Under the handle of a torque wrench, a shell closes the electronics bay, locks the handle to its core and serves as a foot on the bench. Here x runs back from the handle's front, z up from the axis.

- Handle: about 34 mm thick at x = 0 and 40 at x = 120. The shell fills it below z = 0 as far as x = 134. The thin sides above the seam need backing. Inside their lower edges runs a rebate, 1.45 mm high and 1.15 deep, from x = 25 to 131.
- Core: 26 mm in diameter, with a slot below at x = 23.5, 15.2 across and 7.6 along x.
- Collar, in front of the handle: its spigot, 29.9 mm in diameter, reaches in around the core as far as x = 5.
- Upper shell: bosses for four 2.2 × 13 screws from below, at x = 23.5 (3.6 to either side, ending at z = 1) and x = 110.5 (15.4, ending at z = 0). A 2 mm rail lies between the front pair and this shell.
- The wrench weighs up to 5 kg and must not roll.
- Wet hands, grease, knocks; 3,000 a year.

The core's slot offers a positive lock, so a boss goes through it, 14.4 × 6.8 mm at its top. With 1° of draft it still clears the slot by 0.2 mm a side at the core's surface. It stops the handle sliding or turning, and the two front screws pass through it.

For the bench, a wedge ends in a flat about 36 mm wide, 20.5 mm below the axis. Its edges lie 27 mm from the axis, outside the handle's 20 mm radius, so they stop a roll.

Three thin saddles at x = 42, 64 and 86 rise to z = 5 between the core and the handle's sides and back them from inside. A tongue along the seam laps into the handle.

Screw heads sit in deep 4.5 mm holes, 5.5 mm below the axis, so 13 mm screws reach the upper bosses. The part is PC-ABS with 2.2 mm walls, moulded with a straight pull downward.

CAD program (CadQuery, mm):

```python
"""Lower panel."""

from math import radians, tan
import cadquery as cq

PLAY = 0.2
CORE_D = 26
HANDLE_L = 248
GRIP_L = HANDLE_L - 0.8  # the handle's moulding ends just short of the core's rear end, and so has room to grow
HANDLE_ROWS = [(-4, 16.7, 0), (9, 17.2, 0), (22, 17.7, 0), (35, 18.2, 0), (48, 18.6, 0), (76, 19.4, 0), (104, 20.1, 0), (120, 20.2, 0), (136, 19.2, 0.3), (153, 17.2, 0.6),
               (170, 17.3, 0.4), (188, 17.3, 0.3), (212, 16.6, 0.4), (230, 17.6, -1), (241, 17.2, -0.5), (252, 16.7, 0.1)]  # x, radius, centre height
LOWER_END = 134
REST, REST_W, REST_R = [(100, -3), (105.5, -20.5), (115.5, -20.5), (133, -3)], 38.4, 0.8
WALL = 2.2
GAP = 0.15
DRAFT = 1
ROOM_X = 22
SPIGOT_L = 5
LAP = 1.4
LAP_GAP = 0.05
LOWER_LAP = (25, 131)
BORE_ROWS = [(0, 15.1), (ROOM_X, 14.8), (LOWER_END, 14.8), (146, 14.5), (160, 13.6), (190, 13.3), (GRIP_L, 13.85)]  # x, radius
FRONT_SCREWS, REAR_SCREWS = [(23.5, 3.6), (23.5, -3.6)], [(110.5, 15.4), (110.5, -15.4)]
NOSE_SADDLE, SADDLES, SADDLE_TOP, RIB_T = 10, [42, 64, 86], 5, 1.3
CLEAR_D = 2.4
SEAT_D = 4.5
SEAT_Z = -5.5
SLOT_L = 15.2
SLOT_W = 7.6
RAIL_T = 2


def across(points):
    """A side view (x, z), drawn out to both sides."""
    return cq.Workplane("XZ", origin=(0, 50, 0)).polyline(points).close().extrude(100)


def rod(d, start, end):
    plane = cq.Plane((start, 0, 0), (0, 0, 1), (1, 0, 0))
    return cq.Workplane(plane).circle(d / 2).extrude(end - start)


def posts(places, d, start, end, draft=DRAFT / 2):
    """Upright bosses or holes, d across at the height start, that widen toward end."""
    wide = d / 2 + abs(end - start) * tan(radians(draft))
    post = (
        cq.Workplane("XZ")
        .polyline([(0, start), (d / 2, start), (wide, end), (0, end)])
        .close()
        .revolve(360, (0, 0, 0), (0, 1, 0))
        .val()
    )
    return cq.Workplane("XY").pushPoints(places).eachpoint(lambda loc: post.moved(loc))


def pad(x, length, width, radius, start, end, draft=DRAFT):
    """A rounded rectangle at the height start, that widens toward end."""
    more = abs(end - start) * tan(radians(draft))
    first = cq.Sketch().rect(length, width).vertices().fillet(radius)
    last = cq.Sketch().rect(length + 2 * more, width + 2 * more).vertices().fillet(radius + more)
    return (
        cq.Workplane("XY", origin=(x, 0, start))
        .placeSketch(first, last.moved(cq.Location(cq.Vector(0, 0, end - start))))
        .loft(ruled=True)
    )


def handle(inset=0):
    rings = [
        cq.Workplane(cq.Plane((x, 0, z), (0, 0, -1), (1, 0, 0))).circle(r - inset).val()
        for x, r, z in HANDLE_ROWS
    ]
    return cq.Workplane(obj=cq.Solid.makeLoft(rings))


def lower_zone(front=-10, gap=0):
    return across([(front, 0), (LOWER_END - gap, 0), (LOWER_END - gap + 2, -40), (front - 0.7, -40)])


def tongue(span, edge, gap):
    """What lies inside the middle of the wall, up to LAP above a seam: with gap the rebate, with -gap its tongue. edge: the seam's height at the span's two ends."""
    (start, end), (first, last) = span, edge
    return handle(WALL / 2 - gap).intersect(
        across([(start - 2 * gap - 0.2, first - 2), (end + 2 * gap + 0.2, last - 2), (end + 2 * gap, last + LAP + gap), (start - 2 * gap, first + LAP + gap)])
    )


def lower_tongue(gap):
    return tongue(LOWER_LAP, (0, 0), gap)


def rest(inset=0):
    """The wedge that keeps the wrench from rolling."""
    outline = cq.Workplane("XZ", origin=(0, 30, 0)).polyline(REST).close()
    if inset:
        outline = outline.offset2D(-inset, "intersection")
    wedge = outline.extrude(60)
    for (x, z), r in zip(REST[1:3], (3, 5)):
        wedge = wedge.edges(cq.selectors.NearestToPointSelector((x, 0, z))).fillet(r - inset)
    wedge = wedge.intersect(pad(REST[1][0], 80, REST_W - 2 * inset - 0.6, 1, REST[1][1] - 1, 0))
    if not inset:
        wedge = (
            wedge.faces("<Y or >Y")
            .edges()
            .filter(lambda e: e.Center().z < REST[0][1] - 1)
            .fillet(REST_R)
        )
    return wedge


# they rise between the core and the grip's sides, and back these
saddles = cq.Workplane("XY")
for x in SADDLES:
    saddles = saddles.union(pad(x, RIB_T - 0.2, 50, 0.2, SADDLE_TOP, -25, DRAFT / 2))
saddles = saddles.intersect(
    handle(WALL + 2 * LAP_GAP).union(
        handle(0.75 * WALL).intersect(pad(SADDLES[1], 80, 60, 1, LAP - LAP_GAP, -25))
    )
)

inside = (
    saddles
    .union(pad(NOSE_SADDLE, RIB_T, 50, 0.2, -4, -25, DRAFT / 2))
    .union(posts(REAR_SCREWS, SEAT_D + 2.2, 0, -25))
    .cut(rod(CORE_D + PLAY, -5, LOWER_END))
    .cut(pad(SADDLES[1], 60, CORE_D + PLAY - 0.02, 1, -0.5, 10))
    .union(pad(FRONT_SCREWS[0][0], SLOT_W - 0.8, SLOT_L - 0.8, SLOT_W / 2 - 0.5, -RAIL_T / 2, -25))  # keys the handle to the core
    .intersect(handle(WALL / 2).union(rest(WALL / 2)))
)

panel = (
    handle()
    .union(rest())
    .cut(handle(WALL))
    .cut(rest(WALL))
    .cut(rod(2 * BORE_ROWS[0][1], -5, SPIGOT_L + 1))
    .intersect(lower_zone(0.35, GAP).union(lower_tongue(-LAP_GAP)))
    .union(inside)
    .cut(posts(FRONT_SCREWS + REAR_SCREWS, SEAT_D, SEAT_Z, -25))
    .cut(posts(FRONT_SCREWS + REAR_SCREWS, CLEAR_D, SEAT_Z, 1))
)

result = panel
```
